On each side of a mobile robot a round light unit hides three screws that hold the side skin. Its cover must come off by hand, without tools or visible fasteners, and stay on when the robot bumps over a sill. 80 a year.

Measure from the skin's seat, outward, with the disc's centre as origin, in mm. A red lens ring, 195 outside, 170 inside and 10 high, is glued to the seat; its outer part must stay visible. Inside it lies a circuit board 166 across. The skin's steel M4 screws have heads 7 across whose tops are 4 above the seat, at (-60, 24), (0, 65) and (60, 24).

The cover may stand at most 15 above the seat, or it sticks out past the side skin and catches on door frames. It is wiped with laboratory cleaners.

The steel screw heads are already in the right places, so the cover holds on them with magnets. Three posts, 10 mm across, reach down to 4.5 mm above the seat. Each has a pocket 6.2 mm wide and 3 mm deep for a glued 6 x 3 mm magnet that stands out 0.5 mm and touches its screw head.

The disc is 174 mm across. It rests on the inner 2 mm of the lens ring and leaves the rest of the red showing. A lip 169.4 mm across drops 3 mm into the ring, with 0.3 mm of room all round, so the magnets only hold and the lip takes sideways knocks.

Sintered heights vary by about 0.3 mm. If the posts reached right down to the screw heads, the cover would stand off the ring and over the 15 mm, or its magnets would stop short of the screws. So the posts end 0.5 mm above the heads, which leaves at least 0.2 mm. The magnets are glued with the cover taped down on the ring, each clinging to its screw head while the glue sets. A crown of the full 15 mm could come out 15.3 mm high even with the rim on the ring. At 14.5 mm it stands at most 14.8 mm high.

The wall is 3 mm thick in the middle and near the rim, and 3.4 mm halfway between. The outside is crowned, 13 mm high near the rim and 14.5 mm in the middle, so a door frame slides off it.

Posts, lip and crown come out in one piece when sintered in PA12, with no mould for 80 covers a year.

The rim lies flat on the lens ring and stands only 3 mm above it, so without a notch no nail gets behind it. The notch is in the underside of the rim at the very bottom, 20 mm wide, 1 mm high and 2 mm deep in its middle. That is the edge farthest from the magnets, where the cover tips off most easily.

The part in OpenSCAD (millimetres):

```openscad
// Disc cover.
// Crowned cover; three magnets hold it on the skin's screws.

$fn = 96;

DISC_D = 174;
LENS_HIGH = 10;
DISC_POSTS = [[-60, 24], [0, 65], [60, 24]];

r = DISC_D / 2;
magnet = 4.5;  // the magnets stand out 0.5, onto the screws' heads
magnet_d = 6.2;
magnet_depth = 3;
post_d = 10;

crown_rise = 1.5;
crown_r = (pow(r - 1, 2) + pow(crown_rise, 2)) / (2 * crown_rise);
crown_angle = asin((r - 1) / crown_r);
crown_steps = 32;

eps = 0.01;

module cover_profile() {
    top = LENS_HIGH + 4.5;
    polygon(concat(
        [
            [0, LENS_HIGH + 1.5],
            [r - 5, LENS_HIGH],
            [r - 5, LENS_HIGH - 3],
            [r - 2.3, LENS_HIGH - 3],
            [r - 2.3, LENS_HIGH],
            [r, LENS_HIGH],
            [r, LENS_HIGH + 2]
        ],
        // crown, from the rim's chamfer to the centre
        [for (i = [crown_steps:-1:0])
            let (a = crown_angle * i / crown_steps)
            [crown_r * sin(a), top - crown_r * (1 - cos(a))]]
    ));
}

module disc_cover() {
    difference() {
        union() {
            rotate_extrude($fn = 360)
                cover_profile();
            for (p = DISC_POSTS)
                translate([p[0], p[1], magnet])
                    cylinder(d = post_d, h = LENS_HIGH + 2 - magnet);
        }

        // nail notch under the rim, 2 deep and 1 high
        translate([-10, -r - 1, LENS_HIGH - 1])
            cube([20, 3, 2]);

        for (p = DISC_POSTS)
            translate([p[0], p[1], magnet - eps])
                cylinder(d = magnet_d, h = magnet_depth + eps);
    }
}

disc_cover();
```
